An operator's terminal, 100 mm wide and 175 high, hangs on a fixed horizontal rod at the end of a machine. The user wants to set its tilt once and then press keys without it turning.

Datum: the rod's axis at the terminal's middle. The rod is 12 mm in diameter, runs across behind the terminal with its axis 9 mm from the terminal's back, and ends 22 mm past the middle. The terminal's back is 2 mm thick and has two holes for M4 screws, put in from inside: one 12 mm right and 13 up, the other 12 left and 13 down. Their tips reach 8 mm out of the back.

The top edge is 100 mm above the rod, and a push there may reach 10 N. This is seen and touched in a lab; 500 a year.

A push of 10 N at 100 mm tries to turn the terminal with 1 N m. One M4 set screw on the rod is enough: at 1 kN it grips on both sides of the bore, 2 × 0.15 × 1000 N × 6 mm = 1.8 N m. It enters from the lower edge, where a key reaches it with the terminal in place.

The body is a block 44 × 40 × 18 mm, sawn from aluminium flat bar, then drilled, reamed and tapped in a jig. At 18 mm the rod lies in the middle of the thickness, with 3 mm of metal before and behind it. The bore is reamed to 12.1 mm along all 44 mm, so the terminal doesn't rock.

The M4 threads for the terminal stand at opposite corners and pass the bore with 5 mm between. They are 9.5 mm deep for 8 mm of screw. The block is tumbled and painted like the terminal.

The part in FreeCAD (millimetres):

```python
"""Terminal mount."""

import FreeCAD as App
import Part
from FreeCAD import Vector

arm_rod_d = 12
mount_size, mount_y, mount_screws = (44, 40, 18), -12, (12, 13)
PITCH = {2.5: 0.45, 3: 0.5, 4: 0.7, 5: 0.8, 8: 1.25}
DOWN = Vector(0, 0, -1)
LEFT = Vector(-1, 0, 0)
BACK = Vector(0, 1, 0)
SIDES = (-1, 1)


def hole(part, points, into, d, depth, pointed=False):
    for p in points:
        part = part.cut(Part.makeCylinder(d / 2, depth, p, into))
        if pointed:
            part = part.cut(Part.makeCone(d / 2, 0, 0.3 * d, p + into * depth, into))
    return part


def tapped(part, points, into, m, depth, spare=3):
    """A blind thread, with its core hole some pitches deeper."""
    part = hole(part, points, into, m - PITCH[m], depth + spare * PITCH[m], pointed=True)
    return hole(part, points, into, m, depth)


def funnel(part, points, into, d):
    for p in points:
        part = part.cut(Part.makeCone(d / 2, 0, d / 2, p, into))
    return part


def reamed(part, points, into, d, depth, lead=0.3):
    part = hole(part, points, into, d, depth)
    return funnel(part, points, into, d + 2 * lead)


mount_screw_places = [(a * mount_screws[0], mount_y + a * mount_screws[1]) for a in SIDES]


def make_terminal_mount():
    """z = 0 lies on the terminal's back"""
    part = Part.makeBox(*mount_size, Vector(-mount_size[0] / 2, -mount_size[1] / 2, -mount_size[2]))
    part = reamed(part, [Vector(mount_size[0] / 2, 0, -mount_size[2] / 2)], LEFT, arm_rod_d + 0.1, mount_size[0])
    part = tapped(part, [Vector(x, y - mount_y, 0) for x, y in mount_screw_places], DOWN, 4, 9.5)
    part = hole(part, [Vector(mount_screws[0], -mount_size[1] / 2, -mount_size[2] / 2)], BACK, 4, mount_size[1] / 2)
    return part.removeSplitter()


result = make_terminal_mount()
Part.show(result)
```
